When no plug is in, a sprung lid covers a 230 V socket in a wet workshop. This part seals the lid against the socket's rim. Sizes are in mm from the socket's axis, with the keyway at +x.

- Rim: a lip 0.6 wide, from radius 29.6 to 30.2. It runs out round a keyway 7.6 wide, as far as x 36.1.
- Lid: a flat-floored pocket, 1.4 above the rim when shut. Its outline is a circle of radius 31.8, joined by straight flanks to a nose of radius 14 about x 24.4.
- A hook for the plug stands on the pocket's floor inside the seal. Its corners reach 27.9 from the axis.
- Closing force: only a hinge spring of 225 Nmm, 37.8 from the axis.
- The seal stays in the lid when it opens.
- IP44 with the lid shut, at up to 40 °C.
- Make 40,000 a year.

The spring gives little force: 225 / 37.8 = 6 N at the socket's axis. The seal therefore has to be soft. It is die-cut from closed-cell EPDM sponge, with adhesive that holds it in the lid.

The lip is about 200 mm long and 0.6 wide, so 6 N makes 6 / 120 = 0.05 MPa under it. That presses a narrow line into sponge, where solid rubber would hardly yield. The sheet is 2 mm thick and has 1.4 mm of room between lid and rim, a squeeze of 30%.

The outside follows the lid's pocket, 0.1 mm smaller all round, so the pocket's walls place it. The hole is a plain circle of 56.4. It clears the corners of the plug's hook by 0.3 mm and leaves a ring 3.5 wide, which reaches 1.4 mm inside the lip and 1.5 outside it. At the keyway the foam runs on to x 38.3 and covers the keyway's mouth as well as the lip round it.

The model, in CadQuery:

```python
"""Blue lid seal."""

from math import acos, cos, sin
import cadquery as cq

FOAM = 2
COLLAR = 29.6  # radius
KEYWAY = 35.5  # radius
BARREL = 1.8
SKIRT_GAP = 0.4


def lid_outline(over):
    """A circle round the barrel, drawn out to a blunt tab over the keyway."""
    r, nose = COLLAR + BARREL + over, 13.6 + over
    centre = KEYWAY + BARREL + 0.7 + over - nose
    angle = acos((r - nose) / centre)
    a, b = (r * cos(angle), r * sin(angle)), (centre + nose * cos(angle), nose * sin(angle))
    return (
        cq.Workplane("XY")
        .moveTo(*a)
        .threePointArc((-r, 0), (a[0], -a[1]))
        .lineTo(b[0], -b[1])
        .threePointArc((centre + nose, 0), b)
        .close()
    )


seal = lid_outline(SKIRT_GAP - 0.1).extrude(FOAM)
seal = seal.cut(cq.Workplane("XY").circle(COLLAR - 1.4).extrude(FOAM))

result = seal
```
